Rear half of a tilting camera's housing. The front half, a drum of 9.2 mm radius, meets it in the upright plane through the tilt axis. Measure from the middle of that axis; the camera looks forward.

- Yoke cheeks: 18.3 mm to each side.
- Left: the tilt motor's rotor, 14 mm across, starts at 11.3 mm. Its 8.4 mm boss, with level flats 4 mm apart, reaches in to 9.7 mm. The rotor is glued into the front half, and the motor alone sets the camera's sideways place.
- Right: a 5 mm bearing from 14.9 to 17.2 mm.
- The camera board, 0.8 mm thick, has its back in the joint plane. Tapping screws 1.4 × 5 go forward through it, 10.8 mm right and 4.1 mm up, and 5.3 mm left and 4.1 mm down.
- A cable plug, 6 × 2.6 mm, enters 1 mm right and 3.5 mm down.
- A lug on the right cheek, at radii 7.3 to 8.9 mm, reaches in to 16.9 mm. With the camera level it lies behind the axis, 10° to 22° above it. It must stop the camera at 35° up, and let it tilt 100° down, where the front half meets the lug.

This half clamps as well as covers, so its seats come first. It is a half drum of 9.2 mm radius and 35.6 mm length, which leaves 0.5 mm to each cheek. The rotor sits in a 14.08 mm seat, and a slot takes its flats, so the motor turns the housing without slip. The bearing's groove is 2.5 mm wide, 0.1 mm more than the bearing on each side. It floats there and doesn't fight the motor over the camera's place.

Two 5 mm posts press the board against the front half. Their 3 mm wells leave 1.1 mm under the screw heads, so about 3 mm of thread bites in front. The plug passes a 7.2 × 3.6 mm window.

The lug runs in a recess 2.3 mm deep in the right end. It starts at the joint and ends 57° above the axis. Tilting up 35° brings the lug's 22° edge exactly there.

ABS, injection moulded with 1.1 mm walls round the board, is enough: the motor's full 4 mN m puts only 0.5 N on the lug.

The lug alone needs a recess only 1.2 mm deep, from 7 mm off the axis outward. That would leave the right end solid for up to 3.4 mm, three times the wall, and it would sink beside the bearing and on the drum's outside. So the recess is 2.3 mm deep and starts 3.6 mm from the axis. That leaves 1.1 mm beside the board's room and 1.1 mm round the bearing. The piece above the recess's upper end is cored from the joint, to walls of 1.1 mm. The core is 1.2 mm wide and at most 3.4 mm deep, so the mould's blade for it is short and stiff.

The model, in CadQuery:

```python
"""Camera back."""

import math
import cadquery as cq

WALL = 1.1
DRAFT = 0.7
SMALL_CLEAR_D = 1.6
SMALL_WELL_D = 3
TOWER_FLOOR = 1.1
DRUM_R, CAMERA_X, DRUM_SEAM_X = 9.2, 17.8, 13.2
CAMERA_SCREWS = [(-10.8, 4.1), (5.3, -4.1)]
YOKE_X = (18.3, 20.7)
GIMBAL_MOTOR_D = 14
GIMBAL_MOTOR_LENGTH = 7
GIMBAL_BOSS = (8.4, 4, 1.6)
PIVOT_BEARING, PIVOT_X, PIVOT_FLOAT = (2, 5, 2.3), 0.6 - CAMERA_X, 0.1  # 682ZZ, with room at each side since the pitch motor locates the camera
PITCH_RANGE, STOP_LUG_ANGLE, STOP_DEPTH = [-35, 100], 12, 2.3  # the lug's width in degrees, and the depth of its recess
FLEX_WINDOW = (-1, -3.5)


def turned(profile):
    """A revolve of (x, radius) corners about the pitch axis."""
    return cq.Workplane("XY").polyline(profile).close().revolve(360, (0, 0), (1, 0))


def rod(d, start, end):
    """A cylinder along the pitch axis."""
    return cq.Workplane("YZ", origin=(start, 0, 0)).circle(d / 2).extrude(end - start)


def post(at, d, tip, root):
    """A round boss or core that is d across at its tip and grows toward its root."""
    length = root - tip
    cone = cq.Solid.makeCone(
        d / 2, d / 2 + length * math.tan(math.radians(DRAFT)), length,
        cq.Vector(at[0], tip, at[1]), cq.Vector(0, 1, 0),
    )
    return cq.Workplane(obj=cone)


def camera_drum(wall=0):
    """The half of the drum that lies behind the pitch axis."""
    start = -0.5 if wall else 0
    ends = (
        cq.Workplane("ZX", origin=(0, start, 0))
        .rect(30 - 2 * wall, 2 * (CAMERA_X - wall))
        .extrude(12 - start, taper=DRAFT)
    )
    return rod(2 * (DRUM_R - wall), -20, 20).intersect(ends)


back = camera_drum()

# The room for the camera module, between the pivot's bearing and the pitch motor
x0, x1 = -CAMERA_X + 3.4, YOKE_X[0] - GIMBAL_MOTOR_LENGTH - 1.3
room = (
    cq.Workplane("ZX", origin=((x0 + x1) / 2, -1, 0))
    .rect(40, x1 - x0)
    .extrude(21, taper=DRAFT)
)
back = back.cut(camera_drum(WALL).intersect(room))

# Seats that both halves close round: the pitch motor's rotor with its flats, and the pivot's bearing
face, (_, outside, width) = YOKE_X[0] - GIMBAL_MOTOR_LENGTH, PIVOT_BEARING
mouth, rotor_r, lead = CAMERA_X + 0.01, (GIMBAL_MOTOR_D + 0.08) / 2, 0.3
back = (
    back
    .cut(turned([(mouth, 0), (mouth, rotor_r + lead), (mouth - lead, rotor_r), (face, rotor_r), (face, 0)]))
    .cut(
        cq.Workplane("YZ", origin=(face - 2, 0, 0))
        .rect(GIMBAL_BOSS[0] + 0.3, GIMBAL_BOSS[1] + 0.05)
        .extrude(3)
    )
    .cut(rod(outside, PIVOT_X - PIVOT_FLOAT, PIVOT_X + width + PIVOT_FLOAT))
    .cut(rod(outside - 1, -20, -12))
)

# Drum seams
for x in (-DRUM_SEAM_X, DRUM_SEAM_X):
    back = back.cut(turned([(x, DRUM_R - 0.25), (x + 0.35, DRUM_R + 0.1), (x - 0.35, DRUM_R + 0.1)]))

# Screw towers
for at in CAMERA_SCREWS:
    back = back.union(post(at, SMALL_WELL_D + 2, 0, 12).intersect(camera_drum(WALL / 2)))
for at in CAMERA_SCREWS:
    clearance = cq.Workplane("ZX", origin=(at[0], -1, at[1])).circle(SMALL_CLEAR_D / 2).extrude(3)
    back = back.cut(post(at, SMALL_WELL_D, TOWER_FLOOR, 12)).cut(clearance)

# passes the flat cables' plugs
lean = 9 * math.tan(math.radians(DRAFT))
inner = cq.Sketch().rect(3.6, 7.2).vertices().fillet(0.6)
outer = cq.Sketch().rect(3.6 + 2 * lean, 7.2 + 2 * lean).vertices().fillet(0.6 + lean)
window = (
    cq.Workplane("ZX", origin=(FLEX_WINDOW[0], 3, FLEX_WINDOW[1]))
    .placeSketch(inner, outer.moved(cq.Location(cq.Vector(0, 0, 9))))
    .loft(ruled=True)
)
back = back.cut(window)

# The yoke's lug runs in this recess, whose upper end stops the upward tilt; at the joint it is open, and the front half stops the downward tilt
end = PITCH_RANGE[1] - 90 + STOP_LUG_ANGLE - PITCH_RANGE[0]
# It is larger than the lug needs, and leaves plain walls round the bearing and beside the board's room
floor = STOP_DEPTH - CAMERA_X
r0, r1 = PIVOT_BEARING[1] / 2 + WALL, DRUM_R + 1
recess = (
    cq.Workplane("XY")
    .polyline([(-20, r0), (floor, r0), (floor, r1), (-20, r1)])
    .close()
    .revolve(end + 95, (0, 0), (1, 0))
    .rotate((0, 0, 0), (1, 0, 0), -95)
)
back = back.cut(recess)

# Above the recess, the end is cored from the joint; the wall beside the board's room stays whole
low, high, slope = PIVOT_BEARING[1] / 2, DRUM_R + 1, math.tan(math.radians(end))
core = (
    cq.Workplane("YZ", origin=(-20, 0, 0))
    .polyline([(-5, low), (low / slope, low), (high / slope, high), (-5, high)])
    .close()
    .offset2D(-WALL, "intersection")
    .extrude(floor + 20)
)
back = back.cut(camera_drum(WALL).intersect(core))

result = back
```
